The removable battery of an underwater scooter hangs in a bay, and we need the fairing that surrounds its lower sides and rear and carries its two latches. Take z from the battery's underside and y rearward. The battery is 73.2 mm wide at z 73.5 and narrows downward by 0.75° a side; its rear face is at y 45 there, with corners of 12 mm radius, and forward of y -56 it narrows to a nose that ends at y -73.

Above is a rail whose underside arches at z 32.8 in the middle with a 510 mm radius. Its four screw bosses end at z 22.5, at x ±54, y ±22, for 2.9 mm screws. The latches turn 90° on 8 mm shafts at x ±46.5, y 0. Each has a 15.6 mm lever disc with its top at z 18.5, a bowed washer that gives 20 N at 0.7 mm, and an 11.4 mm wide cam standing on z 21.5. The cam's tongue reaches 13.6 mm from the shaft's axis and points at the battery when shut, rearward when open. Each cam carries about 22 N downward, 12 mm from that axis. It works in sea water; 10,000 a year.

The cams push down on this part, so it is a load-bearing floor as well as a fairing. I mould it in PC-ABS as a thin skin, open at the top, where the rail closes it. The core then leaves upward and also forms the battery's opening, with about 1 mm of clearance.

Each side swells into a cheek round its latch. The lever's recess ends at z 19.2, which leaves the washer its 0.7 mm. Above it, 2.3 mm of plastic carries the cam. The washer pulls the cam down with another 20 N at the shaft, so the 42 N act 22 × 12 / 42 = 6.3 mm out, under the tongue. There the tongue bears on the 5.4 mm between the 8.2 mm hole and the floor's edge, about 60 mm², at 0.7 MPa. The battery's load hangs 2.5 mm past that edge, but its 55 N mm can't tip the cam against the washer's 190 N mm. Two blocks beside each cam stop it at shut and at 90°, so no separate stops are needed.

The four screw heads sit in 6.2 mm wells under 2.8 mm webs. The front stays open, because the battery's nose projects there, and both ends of the horseshoe are cut blunt.

The model, in build123d:

```python
"""Bay collar. The fairing round the pack; its two cheeks house the latches."""

from functools import cache
from math import radians, sin, sqrt, tan
from build123d import *

WALL = 2.8
SEAM_GAP = 0.1
RING_X = 201.5
RAIL_ARCH = (32.8, 510, 8.3)
SMALL = dict(pilot=2.3, clear=3.2, boss=6.4, well=6.2)  # 2.9
PIN_DRAFT = 0.6
COLLAR_SCREWS = [(side * 54, y) for side in (1, -1) for y in (-22, 22)]
COLLAR_Z, COLLAR_SEAT_Z = 17, 22.5
COLLAR = [(COLLAR_Z, 64.5, -47, 50), (23, 68.8, -54, 51.5), (28, 74.5, -61, 53), (35, 84, -72, 55)]  # z, half width, front and rear
LATCH_X = 46.5
LATCH_SHAFT_D = 8
CAM_Z = 21.5
CAM_W = 11.4
LEDGE_TOP = 25
PACK_DRAFT = 0.75
PACK_HALF, PACK_FACE_HALF = 36.6, 21
PACK_FRONT, PACK_SHOULDER, PACK_REAR = -73, -56, 45


def slope(degrees):
    return tan(radians(degrees))


def arch_z(arch, x):
    """Height of an arc that runs out into two straight flanks."""
    top, radius, fall = arch
    knee = min(abs(x), radius * sin(radians(fall)))
    return top - radius + sqrt(radius ** 2 - knee ** 2) - (abs(x) - knee) * slope(fall)


def curve(points):
    """A smooth curve inside its control polygon."""
    inner = len(points) - 3
    return Edge.make_bspline(points, [0] * 3 + [k / inner for k in range(inner + 1)] + [1] * 3, 3)


def hoop(*polygons):
    """A closed section from control polygons; one of two points is a line."""
    return Wire([curve(p) if len(p) > 2 else Edge.make_line(*p) for p in polygons])


def skinned(*spans):
    """One solid from lofts that follow each other, with a crease where two meet."""
    faces = [face for span in spans for face in Shell.make_loft(span, ruled=len(span) == 2).faces()]
    return Solid(Shell([*faces, Face(spans[0][0]), Face(spans[-1][-1])]))


def across(outline, reach=400):
    """A face drawn in x and z, run right through fore and aft."""
    return Solid.extrude(Plane.XZ.offset(-reach / 2) * Face(outline), (0, -reach, 0))


def outline(points):
    return Wire.make_polygon(points)


class Post(BasePartObject):
    """A drafted boss or core pin along z: d at its tip, growing toward its root."""

    def __init__(self, d, tip, root, draft=PIN_DRAFT, mode=Mode.ADD):
        length = abs(root - tip)
        plane = Plane((0, 0, tip), x_dir=(0.6, 0.8, 0), z_dir=(0, 0, root - tip))
        super().__init__(Solid.make_cone(d / 2, d / 2 + length * slope(draft), length, plane) if draft else Solid.make_cylinder(d / 2, length, plane), mode=mode)


class Pad(BasePartObject):
    """A drafted block or rib along z: from corner to corner at its tip, growing toward its root."""

    def __init__(self, corner, opposite, tip, root, draft=PIN_DRAFT, mode=Mode.ADD):
        (x0, x1), (y0, y1) = (sorted(pair) for pair in zip(corner, opposite))
        ends = [outline([(x0 - g, y0 - g, z), (x1 + g, y0 - g, z), (x1 + g, y1 + g, z), (x0 - g, y1 + g, z)]) for z, g in ((tip, 0), (root, abs(root - tip) * slope(draft)))]
        sides = [Face(outline([a, b, d, c])) for (a, b), (c, d) in zip(*([(e @ 0, e @ 1) for e in end.edges()] for end in ends))]
        super().__init__(Solid(Shell([*sides, *map(Face, ends)])), mode=mode)


@cache
def under_rail(lift=0.0):
    """All that lies below the rail's underside."""
    top, radius, fall = RAIL_ARCH
    knee, far = radius * sin(radians(fall)), RING_X
    at = lambda x: (x, arch_z(RAIL_ARCH, x) + lift)
    return across(Wire([Edge.make_three_point_arc(at(-knee), at(0), at(knee)), *Wire.make_polygon([at(knee), at(far), (far, -40), (-far, -40), at(-far), at(-knee)], close=False).edges()]))


@cache
def collar_body(wall=0.0):
    def section(z, half, front, rear):
        grown = wall * 1.45
        halves = []
        for end in (front + grown, rear - wall * 1.05):
            quarter = [(half - grown, 0), (half - grown, 0.3 * end), (0.9 * half - grown, 0.68 * end), (0.58 * half - grown / 2, 0.98 * end), (0.2 * half, end)]
            halves.append([(x, y, z) for x, y in (*quarter, *((-x, y) for x, y in quarter[::-1]))])
        return hoop(halves[0], halves[1][::-1])
    rows = COLLAR if not wall else [[a + (b - a) * wall / (COLLAR[1][0] - COLLAR_Z) * 0.9 for a, b in zip(*COLLAR[:2])], *COLLAR[1:-1], [COLLAR[-1][0] + 0.3, *COLLAR[-1][1:]]]
    return skinned([section(*row) for row in rows])


def pack_outline(inward=0.0):
    with BuildSketch() as plan:
        right = [(PACK_FACE_HALF, PACK_FRONT), (PACK_HALF, PACK_SHOULDER), (PACK_HALF, PACK_REAR)]
        Polygon(*right, *((-x, y) for x, y in right[::-1]), align=None)
        for y, radius in ((PACK_FRONT, 7), (PACK_SHOULDER, 18), (PACK_REAR, 12)):
            fillet(plan.vertices().filter_by_position(Axis.Y, y - 0.01, y + 0.01), radius)
        if inward:
            offset(amount=-inward)
    return plan.sketch


def collar_opening():
    with BuildPart() as opening:
        with BuildSketch(Plane.XY.offset(COLLAR_Z - 1)):
            add(pack_outline(-0.3))
        extrude(amount=20, taper=-PACK_DRAFT)
    return opening.part


with BuildPart() as collar:
    add(collar_body())
    add(under_rail(-SEAM_GAP), mode=Mode.INTERSECT)
    with BuildPart(mode=Mode.SUBTRACT):
        add(collar_body(WALL))
        with Locations(*COLLAR_SCREWS):
            Post(SMALL["well"] + 3.6, COLLAR_SEAT_Z + 1, COLLAR_Z, mode=Mode.SUBTRACT)
        for side in (1, -1):
            with Locations((side * LATCH_X, 0)):
                Post(20.4, CAM_Z, COLLAR_Z, 3, mode=Mode.SUBTRACT)
                Pad((-side * 9.6, -CAM_W / 2 - 4), (-side * 6.2, -CAM_W / 2 - 0.04), LEDGE_TOP - 0.5, COLLAR_Z, mode=Mode.SUBTRACT)  # stop, shut
                Pad((side * (CAM_W / 2 + 0.04), 6.4), (side * (CAM_W / 2 + 4), 11), LEDGE_TOP - 0.5, COLLAR_Z, mode=Mode.SUBTRACT)  # stop, open
    with Locations(*COLLAR_SCREWS):
        Post(SMALL["well"], COLLAR_SEAT_Z - WALL, COLLAR_Z - 1, mode=Mode.SUBTRACT)
        Post(SMALL["clear"], COLLAR_Z, COLLAR_SEAT_Z + 2, mode=Mode.SUBTRACT)
        Post(SMALL["boss"] + 0.3, COLLAR_SEAT_Z, COLLAR_SEAT_Z + 2, 8, mode=Mode.SUBTRACT)
    with GridLocations(2 * LATCH_X, 0, 2, 1):
        Post(16.4, COLLAR_Z + 2.2, COLLAR_Z - 1, mode=Mode.SUBTRACT)
        Post(LATCH_SHAFT_D + 0.2, COLLAR_Z, CAM_Z + 1, mode=Mode.SUBTRACT)
    add(collar_opening(), mode=Mode.SUBTRACT)
    Pad((-PACK_HALF - 9, PACK_FRONT - 9), (PACK_HALF + 9, PACK_SHOULDER - 5), 40, COLLAR_Z, mode=Mode.SUBTRACT)  # blunts both horns

result = collar.part
```
